- Lower half of the cable seal in the front wall of a drone's motor controller. It must hold against water jets, from -20 to +50 C.
- Datum: middle of the wall's outer face at the housing's joint; x across, y inward, z up.
- Opening: 26 mm wide, floor at z -9.3, in a wall 3 mm thick. A matching half closes it from above.
- Outside, the housing's lugs flank the opening, so there is no room beyond its width there. Below it the wall is flat down to z -12, but the bracket that stands against it leaves room only down to z -10.5.
- Inside, the wall's back is flat out to x ±14.6 and down to the housing's floor at z -10.
- Leads at z -5.2: 5.2 mm at x ±8.9, 3.5 mm at x -2.7, 1.3 mm at x 1.4 and 4.1. They get their plugs after threading.
- Leads at z 1.2: 4.5 mm at x 0 and ±5.7, already fitted with 8 mm lugs.
- One for each of 1,000 units a year.

Three leads arrive with lugs twice as wide as their holes, so they can't be threaded. The top face therefore lies at z 1.2, through the middle of their row, with three half-round grooves that they drop into. The other five leads pass through closed holes.

I use silicone, which stays soft at -20 C, pressed in a mould along the cable holes. The body is 26.5 mm wide in the 26 mm opening and 0.25 mm too deep at the floor, so it is squeezed all round. Each hole is about a tenth smaller than its lead and grips it.

A flange 1.5 mm thick, 29 mm wide, lies behind the wall and stops the grommet from being pulled out. Outside, a 1 mm lip laps over the wall below the opening and stops it from being pushed in. The lip is no wider than the opening, because the lugs stand beside it.

The part in CadQuery (millimetres):

```python
"""Grommet."""

import cadquery as cq

esc_wall = 3
grommet_w, grommet_bottom, grommet_flange, grommet_lip, grommet_squeeze, lead_grip = 26, -9.3, 1.5, 1, 0.25, 0.9  # its holes are 0.9 of their leads
supply_d, phase_d, signal_d, lamp_lead_d = 5.2, 4.5, 3.5, 1.3
low_row_z, high_row_z, supply_x, signal_x, lamp_xs, phase_x = -5.2, 1.2, 8.9, -2.7, (1.4, 4.1), 5.7
SIDES = (-1, 1)

low_holes = [(s * supply_x, low_row_z, supply_d) for s in SIDES] + [(signal_x, low_row_z, signal_d)] + [(x, low_row_z, lamp_lead_d) for x in lamp_xs]
phase_holes = [(k * phase_x, high_row_z, phase_d) for k in (-1, 0, 1)]
holes = low_holes + phase_holes

high = high_row_z - grommet_bottom


def slab(width, thickness, height, y):
    """A slab from y toward +y, hanging down from the split at the high row."""
    return cq.Workplane("XY", origin=(0, y, high_row_z - height)).box(width, thickness, height, centered=(True, False, False))


grommet = (
    slab(grommet_w + 2 * grommet_squeeze, esc_wall, high + grommet_squeeze, 0)
    .union(slab(grommet_w + 2 * grommet_flange, grommet_flange, high + 0.5, esc_wall))
    .union(slab(grommet_w, grommet_lip, high + grommet_lip, -grommet_lip))
)
for x, z, d in holes:
    grommet = grommet.cut(cq.Workplane("XZ").center(x, z).circle(round(lead_grip * d, 1) / 2).extrude(10, both=True))

result = grommet
```
